The wires in each arm of a toy quadcopter meet in a small room that is open below and needs a removable cover, because the motor's fixing is reached through it. Take as datum the 0.96 mm blind hole in the room's boss, level with the flat belly, x outward. The opening's centre line lies at y = 2. At the belly the opening is 6.44 mm wide from x = 8.3 to -1.7, then narrows to 4.66 mm at x = -7.7, where the belly also rises by 4 in 11. Its walls close in upward by 1 degree each. The boss and a bulkhead end 1 mm above the belly, inside the opening. The hole is 4.2 mm deep from the boss's end. Floor and carpet are 22 mm below. The cover carries no load beyond knocks and keeps out dust and fluff; 800,000 a year.

The cover is a 1 mm ABS plate that lies flush in the opening, with a gap all round of 0.17 mm at the flat belly, down to 0.12 mm at the inner edge of the narrow end. It follows the belly's rise toward the narrow end. Boss and bulkhead stop it from being pushed in.

One screw is enough, but its head would stand proud of so thin a plate. So the plate carries a round peg, 4.2 mm across and 3.7 mm tall, with a 2.5 mm pocket that sinks the head. Under the head 2 mm of plastic remain, and a 5 mm screw still reaches 3 mm into the boss.

The boss is close to one side of the opening, so the peg laps over the edge there by almost 1 mm and gives the cover a second stop.

The part is moulded flat, with the parting on the plate's outer face and the peg in one half. No slide is needed.

The part in CadQuery (millimetres):

```python
"""Belly cover."""

import cadquery as cq

BOOM_Z = 29
WALL = 1
HEAD_POCKET = 2.5
SCREW_WAY = 1.4
NOSE_X, NOSE_HALF = -37, 2.7
KNEE_X = -26
BELLY_Z = 22.3
COLLAR_Z = 20.6
ROOM_FROM, ROOM_TO, ROOM_HALF = -32, -16, (2.4, 3.25)
PEG_AT = (-24.3, -2)
PEG_D = 4.2
PEG_Z = 18.6
COVER_GAP = 0.15
FAR = 50  # past any small piece


def belly_line(x):
    """Height of the housing's underside."""
    return BELLY_Z + max(KNEE_X - x, 0) * (BOOM_Z - NOSE_HALF - BELLY_Z) / (KNEE_X - NOSE_X)


def room_plan(inset=0, z=COLLAR_Z):
    right = [(ROOM_FROM + inset, ROOM_HALF[0] - inset), (KNEE_X, ROOM_HALF[1] - inset), (ROOM_TO - inset, ROOM_HALF[1] - inset)]
    return cq.Workplane("XY", origin=(0, 0, z)).polyline([(x, -y) for x, y in right] + right[::-1]).close()


def make_belly_cover():
    """Closes the wiring room; its screw is sunk in the round peg below. The brief's datum lies at (-24.3, -2, 22.3) here; z = 0 is the floor."""
    under = [(x, belly_line(x)) for x in (NOSE_X, KNEE_X, 0)]
    plate = room_plan(COVER_GAP + 0.05).extrude(BOOM_Z - COLLAR_Z)  # the plate between the flanks
    belly = (
        cq.Workplane("XZ")
        .polyline(under + [(x, z + WALL) for x, z in reversed(under)])
        .close()
        .extrude(FAR, both=True)
    )
    peg = cq.Solid.makeCone(PEG_D / 2, PEG_D / 2 + 0.07, BELLY_Z - PEG_Z, pnt=cq.Vector(*PEG_AT, PEG_Z))
    return (
        plate.intersect(belly)
        .union(cq.Workplane(obj=peg))
        .faces("<Z")
        .edges()
        .fillet(0.3)
        .faces("<Z")
        .workplane(origin=(*PEG_AT, PEG_Z))
        .cboreHole(SCREW_WAY, HEAD_POCKET, BELLY_Z - PEG_Z - WALL)
    )


result = make_belly_cover()
```
